Please design the fixed internal gear of a 10:1 planetary stage, 1,000 a year.

Three planets run in it on an 18 mm radius: 48 teeth, module 0.6, 20°, profile shift -0.5, 29.4 mm over the tips, at 15.1 to 25.1 mm from the output face. The sun has 12 teeth. The gear takes 22.5 N m, and 45 N m in a stumble; each mesh carries 246 N square to the flank at the rated load.

It sits in an aluminium boss whose outside carries the motor's stator, so there is no room for screws. The boss has a floor at 14.5 mm, a bore of 71 mm up to 19.9 mm, and 71.3 mm from 20.2 to 26 mm. Three 2.5 mm pins stand in that wall on a 71 mm circle, at 30°, 150° and 270°, up to 22.3 mm. The boss can be warmed for fitting. We can't grind tooth flanks.

Contact with an internal gear is gentle: 246 N on 10 mm of face gives about 320 MPa at the pitch point. Steel at 30 HRC bears that. I use 42CrMo4 tube bought in that state, turned and then broached, and skip the quench that would pull a thin ring out of round.

It has 108 teeth, because 12 + 2 × 48 = 108. The rim behind them is 2.7 mm.

The outside is 0.08 mm larger than the boss's cold bores and stepped like them; the boss is warmed for fitting. Thanks to the step, neither land grips until the last 5 mm or so of travel. By then the three grooves, 8 mm long and open to the front, have already run onto the pins, which set the angle and key the ring afterwards. The grooves' closed ends also shut the pins in. Each groove lies behind a tooth, not a gap, where the metal is thickest.

CAD program (build123d, mm):

```python
"""Ring gear. Its grooves open to the front: they slide down the pins, and their ends shut the pins in."""

from math import acos, cos, degrees, hypot, pi, radians, sin, tan
from build123d import *

LEAD = 0.3  # lead-in chamfer of seats and spigots
SHRINK = 0.08  # interference of the ring gear in the boss, which is warmed for fitting
BEARING_W = 8
RETAINER_T = 4
Z_CLAMP = 1  # heights (Z_...) count from the output face
Z_BEARING = Z_CLAMP + RETAINER_T
Z_RIB = Z_BEARING + BEARING_W
Z_DECK = Z_RIB + 1.5  # the boss's floor, on which the ring gear sits
MODULE, PRESSURE_ANGLE, SHIFT = 0.6, 20, 0.5  # the shift is the sun's; planets and ring gear take it negative
RING_THINNING = 0.04
SUN_TEETH = 12
PLANET_TEETH = 48
FACE_W = 10
RING_TEETH = SUN_TEETH + 2 * PLANET_TEETH
RING_TIP_D, RING_ROOT_D = MODULE * (RING_TEETH - 2 * SHIFT - 1.5), MODULE * (RING_TEETH - 2 * SHIFT + 2.5)  # short tips clear the planets' fillets
RING_D, RING_STEP, RING_LAND = 71, 0.3, 6  # two lands, the rear one larger: neither grips until the grooves run on the pins
RING_PIN_D = 2.5
RING_PIN_N = 3
RING_PIN_START = 30
RING_GROOVE_D = 2.56
RING_GROOVE_L = 8
WASHER_T = 0.5
Z_GEAR = Z_DECK + WASHER_T
Z_GEAR_TOP = Z_GEAR + FACE_W


def polar(r, angle):
    return r * cos(radians(angle)), r * sin(radians(angle))


def chamfered(profile):
    """The (diameter, z) corners of a turned profile; a third number chamfers that corner."""
    points = []
    for k, (d, z, *edge) in enumerate(profile):
        if not edge:
            points.append((d, z))
            continue
        for near in (profile[k - 1], profile[(k + 1) % len(profile)]):
            share = edge[0] / hypot((near[0] - d) / 2, near[1] - z)
            points.append((d + (near[0] - d) * share, z + (near[1] - z) * share))
    return points


def turned(profile):
    """The half section of a turned piece, to be revolved about z."""
    return Face(Wire.make_polygon([(d / 2, 0, z) for d, z in chamfered(profile)]))


def flank(teeth, shift, root_d, tip_d, thinning):
    """(radius, half angle of the tooth) along an involute flank, from the root to the tip."""
    alpha = radians(PRESSURE_ANGLE)
    base = MODULE * teeth / 2 * cos(alpha)
    half = (pi / 2 + 2 * shift * tan(alpha) - thinning / MODULE) / teeth + tan(alpha) - alpha
    start = max(base, root_d / 2)
    radii = [start + (tip_d / 2 - start) * share for share in (0, 0.15, 0.4, 0.7, 1)]
    points = [(r, degrees(half - tan(acos(base / r)) + acos(base / r))) for r in radii]
    return [(root_d / 2, points[0][1])] * (start > root_d / 2) + points


def toothed(teeth, points):
    """The outline of a spur gear with a tooth on +x."""
    edges, step = [], 360 / teeth
    (root, foot), (tip, land) = points[0], points[-1]
    for middle in (k * step for k in range(teeth)):
        for side in (-1, 1):
            p = [polar(r, middle + side * half) for r, half in points]
            if len(p) > 5:  # radial below the base circle
                edges += [Edge.make_line(*p[:2]), Edge.make_three_point_arc(*p[1:4]), Edge.make_three_point_arc(*p[3:])]
            else:
                edges.append(Edge.make_three_point_arc(*p[::2]))
        edges.append(Edge.make_three_point_arc(*(polar(tip, middle + a) for a in (-land, 0, land))))
        edges.append(Edge.make_three_point_arc(*(polar(root, middle + a) for a in (foot, step / 2, step - foot))))
    return Face(Wire(edges))


RING_FLANK = flank(RING_TEETH, -SHIFT, RING_TIP_D, RING_ROOT_D, -RING_THINNING)  # the gaps of the ring
Z_RING_STEP = Z_DECK + RING_LAND
RING_GROOVE_START = RING_PIN_START + 180 / RING_TEETH  # the ring is fitted half a tooth turned
RING = [(RING_TIP_D, Z_DECK), (RING_D + SHRINK, Z_DECK, 0.5), (RING_D + SHRINK, Z_RING_STEP), (RING_D + RING_STEP + SHRINK, Z_RING_STEP + LEAD),
        (RING_D + RING_STEP + SHRINK, Z_GEAR_TOP, LEAD), (RING_TIP_D, Z_GEAR_TOP)]

with BuildPart() as ring:
    revolve(turned(RING), Axis.Z)
    extrude(toothed(RING_TEETH, RING_FLANK), Z_GEAR_TOP, dir=(0, 0, 1), mode=Mode.SUBTRACT)
    with BuildSketch(Plane.XY.offset(Z_DECK)), PolarLocations(RING_D / 2, RING_PIN_N, RING_GROOVE_START):
        SlotCenterPoint((RING_PIN_D, 0), (0, 0), RING_GROOVE_D)
    extrude(amount=RING_GROOVE_L, mode=Mode.SUBTRACT)

result = ring.part
```
